Eight of these on each drone, 1,600 a year, hold the folding arms. Take x outward from the face that stops the raised arm, and z up from the arm's axis. The fork sits between two plates at z = ±25, with M4 screws at x = -79 and -63, y = ±20. The arm's root, 40 mm wide over its bushes, swings 90° down on a 6 mm pin at x = 8, z = -17. A hook 4.8 mm thick catches a face at x = -8, above z = 20.5, and pulls it with 3 kN when someone leans 200 N on the arm, 580 mm out. A locking plate takes one M4 screw at x = -4.25, z = 3 on the -y side. A cable follows the arm's axis through a bushing for a 24 mm hole and a grommet for a 20 mm hole in a 3 mm wall. Wall panels 2 mm thick meet both flanks at x = -74, 22.5° off square. It works outdoors.

Seen from above, everything the fork needs is a constant shape: two cheeks, two cross webs, four screw bosses and the panel grooves. I extrude that section in 6061-T6, saw it to 50 mm and machine the rest.

The cheeks are 4.75 mm thick and 40.5 mm apart, which leaves the arm 0.5 mm of play. An extruded gap this wide can be out by about 0.6 mm, enough to pinch the arm, so in front of the stop web I extrude it at 39.5 mm and mill both cheeks from the front to 40.5 mm. The hook's 3 kN comes back through the pin, so each cheek bears 1,500/(6 × 4.75) = 53 MPa. Both pin holes are reamed in one pass to keep them in line.

The stop web is 8.5 mm thick. It takes the arm's end face in front and the hook in a milled seat behind. Above the cable's bore 13 mm of it remains, which the hook bends to 100 to 190 MPa, below yield.

Between the webs the cheeks narrow to 38 mm high to save weight. A 200 N lean gives 122 N m there, on 2.29 cm³: 53 MPa.

The model, in build123d:

```python
"""Hinge fork."""

import math
from build123d import *

ARMS = 8
ROOT_R = 235  # from the drone's centre to the face on which a raised arm bears
PLATE_GAP = 50
PANEL_T, PANEL_AT, PANEL_GROOVE = 2, 158, 2.5  # side walls between the forks
PIVOT_X, PIVOT_Z, PIVOT_D = 8, -17, 6
FORK_W, FORK_GAP, FORK_BACK, FORK_NOSE = 50, 40.5, 84, 16
FORK_SLOPE, WAIST_X, WAIST_L, WAIST_H, WAIST_R = (11, 30), -28, 16, 38, 12
STOP_WEB, SEAL_WEB, SEAL_WEB_X = 8.5, 3, -55
CATCH_X, CATCH_Z, CATCH_W, CATCH_CUTTER = -8, 20.5, 7, 6.35  # the hook's milled seat behind the stop web
FORK_SCREWS = [(x, y) for x in (-79, -63) for y in (-20, 20)]
FORK_BOSS, FORK_THREAD = 9.4, 11
FORK_CABLE_D = 24
FORK_GROMMET_D = 20
LOCK_SCREW = (-STOP_WEB / 2, 3)
LOCK_THREAD = 9
TO_X, TO_Y = Rot(0, 90, 0), Rot(-90, 0, 0)  # turn +z that way
HALF_PITCH = math.radians(180 / ARMS)
GROOVE_X = (PANEL_AT - FORK_W / 2 * math.sin(HALF_PITCH)) / math.cos(HALF_PITCH) - ROOT_R


def fork_section():
    """The extruded section, seen from above."""
    with BuildSketch() as section:
        with Locations(((FORK_NOSE - FORK_BACK) / 2, 0)):
            Rectangle(FORK_NOSE + FORK_BACK, FORK_W)
            Rectangle(FORK_NOSE + FORK_BACK, FORK_GAP, mode=Mode.SUBTRACT)
        with Locations((-STOP_WEB / 2, 0)):
            Rectangle(STOP_WEB, FORK_W)
        with Locations((SEAL_WEB_X + SEAL_WEB / 2, 0)):
            Rectangle(SEAL_WEB, FORK_W)
        with Locations(*FORK_SCREWS):
            Circle(FORK_BOSS / 2)
        for side in (-1, 1):
            with Locations((GROOVE_X, side * FORK_W / 2)):
                Rectangle(PANEL_T + 0.4, 2 * PANEL_GROOVE, rotation=side * 180 / ARMS, mode=Mode.SUBTRACT)
    return section.sketch


def fork_side():
    """The cheeks' outline, seen along the pivot."""
    top = PLATE_GAP / 2
    with BuildSketch() as side:
        Polygon((-FORK_BACK, -top), (FORK_NOSE, -top), (FORK_NOSE, top - FORK_SLOPE[1]),
                (FORK_NOSE - FORK_SLOPE[0], top), (-FORK_BACK, top), align=None)
        fillet(side.vertices().group_by(Axis.Y)[0].sort_by(Axis.X)[-1], FORK_NOSE - PIVOT_X)
        with Locations(*[(WAIST_X, edge * (WAIST_H / 2 + WAIST_R)) for edge in (-1, 1)]):
            SlotCenterToCenter(WAIST_L, 2 * WAIST_R, mode=Mode.SUBTRACT)
    return side.sketch


section, side = fork_section(), Plane.XZ * fork_side()
with BuildPart() as fork:
    extrude(section, PLATE_GAP / 2, both=True)
    extrude(side, FORK_W, both=True, mode=Mode.INTERSECT)
    with Locations(Pos(PIVOT_X, 0, PIVOT_Z) * TO_Y):
        Hole(PIVOT_D / 2)
    with Locations(Plane.XZ.offset(FORK_W / 2)), Locations(LOCK_SCREW):
        Hole(4 / 2, LOCK_THREAD)
    with Locations(TO_X):
        Hole(FORK_CABLE_D / 2, STOP_WEB + 1)
        Hole(FORK_GROMMET_D / 2)
    with BuildSketch(Plane.XY.offset(CATCH_Z)), Locations((CATCH_X - CATCH_CUTTER / 2, 0)):
        SlotCenterToCenter(CATCH_W, CATCH_CUTTER, rotation=90)
    extrude(amount=PLATE_GAP, mode=Mode.SUBTRACT)
    for face in (Plane.XY.offset(PLATE_GAP / 2), Plane.XY.offset(-PLATE_GAP / 2)):
        with Locations(face), Locations(*FORK_SCREWS):
            Cylinder(4 / 2, 2 * FORK_THREAD, mode=Mode.SUBTRACT)

result = fork.part
```
